We need the flat target on which a 120 GHz radar scanner calibrates itself. It lies on the bench against the front edge of the scanner's 6 mm thick bench plate. Two Ø3 dowels stand 8 mm out of that edge, 30 mm apart and 3 mm above the bench; take the midpoint between them as datum. Their spacing may be off by 0.05 mm. The target must stay put when the arm is knocked.

The beam comes from straight above and is at most 47 mm wide; the arm can centre it on the target. The wavelength is 2.5 mm. There is room for 80 mm in front of the edge and 50 mm to each side of the datum. Crews wipe it often, indoors. It carries no load but its own weight. 50 a year.

The target must reflect the whole beam and sit in a repeatable place. A 50 × 50 mm plate, whose face is flat over 49 × 49 mm inside its chamfer, covers the 47 mm beam with 1 mm to spare on each side.

It is milled from 6061 aluminium, then polished and plated so that it wipes clean. At 6.5 mm thick it leaves about 1.5 mm of metal under the dowel holes and 2 mm above, and its face stands 0.5 mm above the bench plate.

The two dowel holes differ on purpose. One is reamed 0.02 mm under the dowel's size and grips it. The other is Ø3.2, so the 0.05 mm spacing error can't jam the plate; it only stops the plate swinging. Both are at least 8.5 mm deep, so the plate's edge closes on the bench plate before the dowels bottom. The upper edges have a 0.5 mm chamfer for handling.

CAD program (build123d, mm):

```python
"""Mirror. The flat reflector that the radar is calibrated on.

The origin is on the bench under the plate's middle, with z up and y toward the bench plate.
The datum between the dowels, taken at the bench plate's edge, is at (0, 25, 3)."""

import math
from build123d import *

DRILL_POINT = 118
TIGHT = -0.02
LEAD = 0.5  # chamfer on the upper edges
DOWEL_D = 3
PLATE = 6
MIRROR = 50
MIRROR_THICK = 6.5
MIRROR_PINS, MIRROR_PIN_LENGTH, MIRROR_PIN_ROOM = [(x, PLATE / 2) for x in (-15, 15)], 16, 0.2


def level(z, plane=Plane.XY, facing=1):
    """The plane z above another; facing -1 looks the other way."""
    return Plane(plane.origin + plane.z_dir * z, plane.x_dir, plane.z_dir * facing)


def block(size, z0, z1, plane=Plane.XY, at=(0, 0), corner=0, mode=Mode.ADD):
    with BuildSketch(level(z0, plane)) as outline:
        with Locations(at):
            RectangleRounded(*size, corner) if corner else Rectangle(*size)
    extrude(outline.sketch, z1 - z0, dir=plane.z_dir, mode=mode)


def holes(plane, spots, d, depth, **more):
    """Rows of a hole table: drilled from the plane against its normal, depth to the full diameter."""
    return [dict(at=tuple(plane.from_local_coords(spot)), along=tuple(-plane.z_dir), d=d, depth=depth, **more) for spot in spots]


def reamed(plane, spots, size, length, over=0):
    return holes(plane, spots, size - (0.1 if size < 4 else 0.2), length + 0.8, ream=size + over)


def drill(table):
    """Cuts the holes of a table; threads stand at their major diameter."""
    cutters = []
    for hole in table:
        r, depth = hole.get("ream", hole["d"]) / 2, hole["depth"]
        wide, deep = hole.get("tap", 2 * r) / 2, hole.get("tap_depth", depth)
        sink = hole.get("countersink", 0) / 2
        side = [(sink, 1), (sink, 0), (wide, wide - sink)] if sink else [(wide, 1)]
        side += [(wide, -deep), (r, -deep), (r, -depth)] if wide > r else [(r, -depth)]
        point = r / math.tan(math.radians(DRILL_POINT / 2))
        half = Face(Wire.make_polygon([(x, 0, z) for x, z in [(0, 1), *side, (0, -depth - point)]]))
        cutters.append(Plane(hole["at"], z_dir=-Vector(hole["along"])) * Solid.revolve(half, 360, Axis.Z))
    add(cutters, mode=Mode.SUBTRACT)


def mirror_holes():
    """It is pressed on the first dowel and lies flat on the bench; the second dowel has room, and only keeps it from swinging."""
    edge, depth = Plane((0, MIRROR / 2, 0), (-1, 0, 0), (0, 1, 0)), MIRROR_PIN_LENGTH / 2 + 0.5
    first, second = ([(-x, z)] for x, z in MIRROR_PINS)
    return reamed(edge, first, DOWEL_D, depth, TIGHT) + holes(edge, second, DOWEL_D + MIRROR_PIN_ROOM, depth)


with BuildPart() as mirror_plate:
    block((MIRROR, MIRROR), 0, MIRROR_THICK)
    chamfer(mirror_plate.edges().group_by(Axis.Z)[-1], LEAD)
    drill(mirror_holes())

result = mirror_plate.part
```
